The electronics in a prosthetic hand need a lid that comes off for service and carries glued crystals. Datum: centre of the wrist face, X to the fingers, Y to the thumb, Z out of the back.

The lid continues the hand's back, which is 56 mm wide and 21.5 high at the wrist, and about 80 wide and 24 high at X 27 to 53. It meets the palm at Z 1.5. Knuckle hinges lie at X/Y 111/30, 114/8.5, 108/-13 and 96.5/-33 and must stay free.

Board and plugs reach Z 19 between X 12 and 69. At the wrist the palm offers two M3 threads at X 4.5, Y 8.7 and -7.3, top face Z 16.5, in a notch 26.4 wide. A third M3 screw comes up from the palm side at X 88, Y -2, through a face at Z 6, and ends at Z 10.

No grip force passes through it, only knocks. Dry, 5 to 35 °C outside; the board under the lid stops the motors when it reaches 50 °C. Five a year.

This is a thin sculpted shell with no working load, so looks and access decide. PLA prints it crisply, and softens only from about 55 °C, just above the 50 °C at which the board stops the motors. It stands on its wrist edge, which keeps the back free of support marks where crystals are glued.

A 2 mm wall leaves about 3 mm over the plugs at the highest part of the back. The front edge is scalloped and stops 8 to 10 mm behind each knuckle hinge, so the fingers' joints stay in the palm.

At the wrist the wall thickens into a pad 26 mm wide, which drops into the palm's notch and locates the lid. Two M3 cap screws sit there in 6.2 mm recesses with seats at Z 18.5, so the 3 mm heads end about flush. At the front an 8 mm boss reaches down to Z 6 with a brass insert for the screw from below. That leaves no screw head among the front crystals.

CAD program (build123d, mm):

```python
"""Back cover."""

import math
from bisect import bisect
from functools import cache
from build123d import *

FOREARM = (  # rows, here and below: x, y from, y to, z from, z to, fullness (2 is an ellipse), height of the widest line; last, the +Y half's own fullness
    (-284, -25, 38, -40, 40, 2.2, 0, 4.5), (-262, -31.5, 42, -40, 40, 2.2, 0, 4.5), (-237, -37.5, 42.5, -40, 40, 2.2, 0, 4.5),
    (-222, -38.5, 42.5, -39.5, 39.5, 2.2, 0, 4.5), (-205, -38, 39.5, -38, 38, 2.2, 0, 3.2), (-185, -36, 36.5, -35.5, 35.5, 2.2, 0, 2.4),
    (-165, -35.5, 35, -33.5, 33.5, 2.2, 0, 2.2), (-125, -35, 32.5, -30.5, 30.5, 2.2, 0, 2.2), (-85, -34, 31, -27.5, 27.5, 2.2, 0, 2.2),
    (-50, -32.5, 30, -24.5, 24.5, 2.3, 0, 2.3), (0, -29, 28, -21, 21, 2.4, 0, 2.4))
HAND = (
    (0, -28.5, 28, -21, 21.5, 2.4, 0), (8, -29, 29.5, -23, 22, 2.5, 0), (14, -32, 33.5, -26.5, 23, 2.7, 0),
    (20, -35, 38.5, -29.5, 23.5, 2.8, 0), (27, -37, 42.5, -30.5, 24, 2.8, 0), (38, -39, 43, -30.5, 24, 2.8, 0),
    (53, -40.5, 41, -29.5, 24, 2.8, 0), (68, -41.5, 39.5, -21, 22.5, 2.8, 0), (82, -41.5, 39.5, -14.5, 20.5, 3, 0),
    (96, -41, 40, -12, 18, 3.2, 0), (118, -41, 40, -8, 14, 3.2, 0))
SOCKET = (
    (-283, -25, 37, -36, 36, 2.1), (-262, -27, 37.5, -36, 36, 2.1), (-240, -27, 37.5, -35, 35, 2.1),
    (-222, -27, 37, -33, 33, 2.1), (-200, -26, 31.5, -29, 29, 2.1), (-180, -24.5, 28, -26, 26, 2), (-154, -22, 25, -23, 23, 2))
COVER_WALL = 2
FINGERS = {
    "Index": ((111, 30, 2), 3, 18, 34, 38, 60),
    "Middle": ((114, 8.5, 3.5), -4, 19, 34, 41, 60),
    "Ring": ((108, -13, 2.5), 0, 18, 34, 39, 60),
    "Little": ((96.5, -33, 1), -8, 15.5, 31, 35, 45)}
FINGER_RANGE = 90
FINGER_BACK = 10.5
FINGER_PAD = 7.5
KNUCKLE_RUN = 48
KNUCKLE_VALLEY = 16
KNUCKLE_SWELL = 1
PAD_SLOPE = 0.2
THUMB_AT = (66.5, 56.5, -30)
THUMB_AIM = (46, 55, -84)  # fan, dip and roll of its first joint: it swings its pad into the index finger's plane
THUMB_FIRST = 35
THUMB_RANGE = 70
THUMB_BEND = 3
TAB_SCREW = (10.3, -3.5)
TAB_SEAT = -4.6
KNUCKLE_LIPS, OUTER_LIP = {"Finger": (3, 16), "Little": (4.5, 12), "Thumb": (5, 8)}, (2.5, 5.2)
TENDON_D = 0.7
LIP_R = 2
THUMB_TAB_SEAT = -6.7
TENDON_CLAMP = (22.5, -4.8)
SCALLOP = ((96, 46), (96.5, 39.5), (99.5, 34.5), (101.5, 29), (101, 20), (104, 12), (104, 6), (100, -1), (99.5, -7),
           (98.5, -13), (93, -21), (89.5, -25), (89, -32), (85.5, -38), (80, -46))
PARTING, COVER_LIP, COVER_SCREW_AT, COVER_SCREW_PITCH, COVER_SEAT, COVER_PAD = 1.5, 1, (4.5, 0.7), 16, 18.5, 16.5
FRONT_SCREW_AT, FRONT_BOSS = (88, -2, -6), 6  # the cover's third screw, from the palm side
CASE_Z = (-6.5, 15)
EYES_APART = 42
STROKE = 20
BANK_AT, BANK_PITCH, BANK_FANS = (17, 1.5, -3), 15.5, (3, 0, -4, -8)  # each actuator points at its knuckle
THUMB_DRIVE_AT = (33.5, -18.5, -18.7)
THUMB_DRIVE_FAN = 67
WRIST_WALL = 8.5
CRADLE_T = 1.5
CRADLE_SCREWS = ((12, 0), (66, 17.5), (66, -17.5))
PLUG_INSET = 5
WRIST_BOLTS = (11.5, 6.5)
WRIST_SCREW_X = -7
WRIST_SCREW_TURNS = (205, 270, 335)
SOCKET_SCREW_X = -166
SOCKET_SCREW_TURNS = (47, 125, 235, 313)
SOCKET_BOSS = 6
LOCK_X = -148
LOCK_BOLTS = 12
PACK_X = (-151, -85)
PACK_Y = (-40.5, -19)
PACK_EAR = 8
EAR_Y = (-36.5, -34)
HOOD_L = 10
HOOD_SCREW = (-23, -9)
PLAY = 0.2
LEAD_IN = 0.4
M3_CLEAR = 3.4
M3_RECESS = 6.2
INSERT_D = 4
INSERT_L = 4
UP = (Align.CENTER, Align.CENTER, Align.MIN)


def along(rows, x):
    """The row at x, on smooth curves that pass through the given rows and never overshoot them."""
    k = min(max(bisect([row[0] for row in rows], x) - 1, 0), len(rows) - 2)
    step = rows[k + 1][0] - rows[k][0]
    t = (x - rows[k][0]) / step

    def slope(j, i):
        p, q = ((rows[m + 1][i] - rows[m][i]) / (rows[m + 1][0] - rows[m][0]) for m in (max(j - 1, 0), min(j, len(rows) - 2)))
        return 2 * p * q / (p + q) if p * q > 0 else 0

    return [(1 + 2 * t) * (1 - t) ** 2 * rows[k][i] + t * (1 - t) ** 2 * step * slope(k, i)
            + t * t * (3 - 2 * t) * rows[k + 1][i] + t * t * (t - 1) * step * slope(k + 1, i) for i in range(1, len(rows[0]))]


def oval(x, turn, y0, y1, z0, z1, full, mid=None, upper=None, inset=0.0, size=1.0):
    """The point of a section at an angle from +Y over +Z."""
    mid = (z0 + z1) / 2 if mid is None else mid
    c, s = math.cos(math.radians(turn)), math.sin(math.radians(turn))
    full = upper if upper and c > 0 else full
    r = size * (abs(c) ** full + abs(s) ** full) ** (-1 / full)
    return Vector(x, (y0 + y1) / 2 + r * c * ((y1 - y0) / 2 - inset), mid + r * s * ((z1 - mid if s > 0 else mid - z0) - inset))


def section(point, count=32):
    """The closed outline through point(angle), with its seam on the palm side."""
    points = [point(270 + 360 * k / count) for k in range(count)]
    return Wire([Edge.make_spline(points, periodic=True, parameters=list(range(count + 1)))])


def spread(start, end, count):
    return [start + (end - start) * k / (count - 1) for k in range(count)]


def hand_point(x, turn, inset=0.0, lip=0.0):
    """The hand's surface: an oval that flows into four knuckles side by side. lip lifts the front of its back."""
    plain, inner = (oval(x, turn, *along(HAND, x), inset=wall) for wall in (0, inset))
    side, across = (1, turn % 360) if turn % 360 <= 180 else (-1, 360 - turn % 360)
    shares, shifts = (0, 60, 90, 120, 180), []
    for k, ((kx, ky, kz), fan, width, *_) in enumerate(FINGERS.values()):
        if shares[k] <= across <= shares[k + 1]:
            first, last = KNUCKLE_VALLEY * (k > 0), 180 - KNUCKLE_VALLEY * (k < 3)
            angle = first + (last - first) * (across - shares[k]) / (shares[k + 1] - shares[k])
            y, half = ky + (x - kx) * math.tan(math.radians(fan)), (width + KNUCKLE_SWELL) / 2
            pad = kz - FINGER_PAD - PAD_SLOPE * max(kx - x, 0)
            lobe, crown = (oval(x, side * a, y - half, y + half, pad, kz + FINGER_BACK, 2.5) for a in (angle, 90))
            t = min(max(1 - (kx - x) / KNUCKLE_RUN, 0), 1)
            if (k > 0 or angle > 90) and (k < 3 or angle < 90):  # the valleys deepen last
                lobe.Z = crown.Z + (lobe.Z - crown.Z) * t ** 3
            shifts.append((lobe - plain + Vector(0, 0, lip * max(math.sin(math.radians(turn)), 0))) * (t * t * (3 - 2 * t)))
    return inner + (shifts[0] + shifts[-1]) / 2


@cache
def hand_body(inset=0.0, lip=0.0, end=HAND[-1][0]):
    stations = spread(HAND[0][0] - bool(inset), end, round(end / 4.5))
    return Solid.make_loft([section(lambda turn: hand_point(x, turn, inset, lip), 48) for x in stations])


def cover_body(inset=0.0):
    return hand_body(inset, COVER_LIP, max(SCALLOP)[0] + 2)


def block(x, y, z):
    """A box between the limits x, y and z."""
    return Solid.make_box(x[1] - x[0], y[1] - y[0], z[1] - z[0], Plane((x[0], y[0], z[0])))


def facing(point, way):
    return Plane(point, z_dir=way).location


def on_skin(rows, x, turn):
    """A place on a body: Z out of its skin, X along it."""
    here, next_row = along(rows, x), along(rows, x + 0.1)
    point = oval(x, turn, *here)
    forward, around = oval(x + 0.1, turn, *next_row) - point, oval(x, turn + 0.1, *here) - point
    return Plane(point, x_dir=forward, z_dir=around.cross(forward)).location


def sunk(places, depth):
    return [place * Pos(0, 0, -depth) for place in places]


def lip(sizes, side=1, pivot=0):
    """x and z of the centre of the rounded lip that the tendon runs over, before (-1) or after (1) a joint."""
    arm, distance = sizes
    return pivot + side * distance, -(arm + TENDON_D / 2 + LIP_R)


def tendon_drawn(lips, bend):
    """The tendon that both joints take up at this bend: 19.5 of the stroke of 20 in a fist."""
    half = math.radians(bend / 2)
    return sum(2 * x * (1 - math.cos(half)) - 2 * z * math.sin(half) - (2 * LIP_R + TENDON_D) * half for x, z in map(lip, (lips, OUTER_LIP)))


class Digit:
    """A digit's places as drawn. In each, X runs along the digit, Y is the joint's axis and Z comes out of its back."""

    def __init__(self, knuckle, length, bend, reach, drive, flexure):
        self.length, self.bend, self.reach, self.drive, self.flexure = length, bend, reach, drive, flexure
        self.knuckle, self.lips = knuckle, KNUCKLE_LIPS[flexure]
        self.segment = knuckle * Rot(0, bend, 0)
        self.middle = self.segment * Pos(length, 0, 0)
        self.tip = self.tip_at(bend)
        self.clamp = self.tip * CLAMP_SCREW
        self.travel = round(tendon_drawn(self.lips, reach), 1)
        self.drawn_in = self.travel * bend / reach
        self.rod = drive * Pos(EYES_APART + STROKE - self.drawn_in, 0, 0)
        self.seat = THUMB_TAB_SEAT if flexure == "Thumb" else TAB_SEAT
        self.screws = [knuckle * tab_screw(-1, self.seat), self.segment * tab_screw(1), self.middle * tab_screw(-1), self.tip * tab_screw(1)]

    def tip_at(self, bend):
        return self.knuckle * Rot(0, bend, 0) * Pos(self.length, 0, 0) * Rot(0, bend, 0)


def tab_screw(side, z=TAB_SEAT):
    """The screw through a flexure's tab, before (-1) or after (1) the joint."""
    return Pos(side * TAB_SCREW[0], side * TAB_SCREW[1], z) * Rot(180, 0, 0)


CLAMP_SCREW = Pos(TENDON_CLAMP[0], 0, TENDON_CLAMP[1]) * Rot(180, 0, 0)  # on a tip
DIGITS = {name: Digit(Pos(at) * Rot(0, 0, fan), length, bend, FINGER_RANGE,
                      Pos(BANK_AT) * Pos(0, (1.5 - k) * BANK_PITCH, 0) * Rot(0, 0, BANK_FANS[k]), "Little" if name == "Little" else "Finger")
          for k, (name, (at, fan, _, length, _, bend)) in enumerate(FINGERS.items())}
THUMB = DIGITS["Thumb"] = Digit(Pos(THUMB_AT) * Rot(0, 0, THUMB_AIM[0]) * Rot(0, THUMB_AIM[1], 0) * Rot(THUMB_AIM[2], 0, 0), THUMB_FIRST,
                                THUMB_BEND, THUMB_RANGE, Pos(THUMB_DRIVE_AT) * Rot(0, 0, THUMB_DRIVE_FAN) * Rot(-90, 0, 0), "Thumb")
CRADLE_TOP = BANK_AT[2] + CASE_Z[0]
HOOD_X = PACK_X[1] + PLAY + HOOD_L / 2
COVER_SCREWS = [Pos(COVER_SCREW_AT[0], COVER_SCREW_AT[1] + side * COVER_SCREW_PITCH / 2, COVER_SEAT) for side in (1, -1)]
FRONT_INSERT = facing((*FRONT_SCREW_AT[:2], FRONT_BOSS), (0, 0, -1))
BANK_SCREWS = [Pos(x, BANK_AT[1] + y, CRADLE_TOP) for x, y in CRADLE_SCREWS]
PLATE_SCREWS = [facing((-INSERT_L, y * WRIST_BOLTS[0], z * WRIST_BOLTS[1]), (-1, 0, 0)) for y in (1, -1) for z in (1, -1)]
WRIST_SPOTS = [on_skin(FOREARM, WRIST_SCREW_X, turn) for turn in WRIST_SCREW_TURNS]
SOCKET_SPOTS = [on_skin(FOREARM, SOCKET_SCREW_X, turn) for turn in SOCKET_SCREW_TURNS]
LOCK_AT = Plane((LOCK_X, sum(SOCKET[-1][1:3]) / 2, 0), x_dir=(0, 0, -1), z_dir=(1, 0, 0)).location
LOCK_HOLES = [Rot(0, 0, turn) * Pos(LOCK_BOLTS, 0, INSERT_L) for turn in (60, 180, 300)]  # on the lock
LOCK_SCREWS = [LOCK_AT * place for place in LOCK_HOLES]
EAR_SCREW = facing((PACK_X[0] - PACK_EAR / 2, EAR_Y[0], 0), (0, -1, 0))
HOOD_SCREW_AT = facing((HOOD_X, *HOOD_SCREW), (0, -1, 0))
INSERTS = {
    "Palm": [*sunk(COVER_SCREWS, COVER_SEAT - COVER_PAD), *sunk(BANK_SCREWS, CRADLE_T), *sunk(PLATE_SCREWS, INSERT_L)],
    "Back cover": [FRONT_INSERT],
    "Wrist plate": sunk(WRIST_SPOTS, PLUG_INSET + 2 * PLAY),
    "Socket": [*sunk(SOCKET_SPOTS, SOCKET_BOSS), *sunk(LOCK_SCREWS, INSERT_L)],
    "Forearm": [*sunk([EAR_SCREW], EAR_Y[1] - EAR_Y[0]), *sunk([HOOD_SCREW_AT], PACK_Y[1] - HOOD_SCREW[0])],
    **{f"{name} tip": [digit.clamp] for name, digit in DIGITS.items()}}


def bore(places, d, top, bottom, mode=Mode.SUBTRACT):
    """A round hole, or with Mode.ADD a boss, between two heights of each place."""
    with Locations(*sunk(places, -bottom)):
        Cylinder(d / 2, top - bottom, align=UP, mode=mode)


def screw_holes(places, length, recess=10):
    """M3 clearance holes under the places, and room for the heads above them."""
    bore(places, M3_CLEAR, 0, -length)
    bore(places, M3_RECESS, recess, 0)


def insert_holes(places, depth=INSERT_L + 1.5, d=INSERT_D):
    bore(places, d, 0.5, -depth)
    with Locations(*sunk(places, LEAD_IN)):
        Cone(d / 2 - 0.1, d / 2 + LEAD_IN + 0.4, LEAD_IN + 0.5, align=UP, mode=Mode.SUBTRACT)


@cache
def cover_region(gap=0.0):
    """All that lies above the parting and behind the scalloped edge."""
    with BuildPart() as region:
        with BuildSketch(Plane.XY.offset(PARTING)):
            with BuildLine():
                edge = Spline(*[(x + gap, y) for x, y in SCALLOP])
                Polyline(edge @ 1, (-5, SCALLOP[-1][1]), (-5, SCALLOP[0][1]), edge @ 0)
            make_face()
        extrude(amount=40, dir=(0, 0, 1))
    return region.part


def cover_pad(play=0.0):
    """The pad under the cover's two screws, which locates it in the palm's wrist wall."""
    half = COVER_SCREW_PITCH / 2 + 5 + play
    return block((-1, WRIST_WALL + play), (COVER_SCREW_AT[1] - half, COVER_SCREW_AT[1] + half), (COVER_PAD, 30))


with BuildPart() as room:
    add(cover_body(COVER_WALL))
    add(cover_pad(), mode=Mode.SUBTRACT)
    bore([FRONT_INSERT], 2 * INSERT_D, 0, -20)
with BuildPart() as cover:
    add(cover_body())
    add(cover_region(), mode=Mode.INTERSECT)
    add(room.part, mode=Mode.SUBTRACT)
    screw_holes(COVER_SCREWS, 5)
    insert_holes(INSERTS["Back cover"])

result = cover.part
```
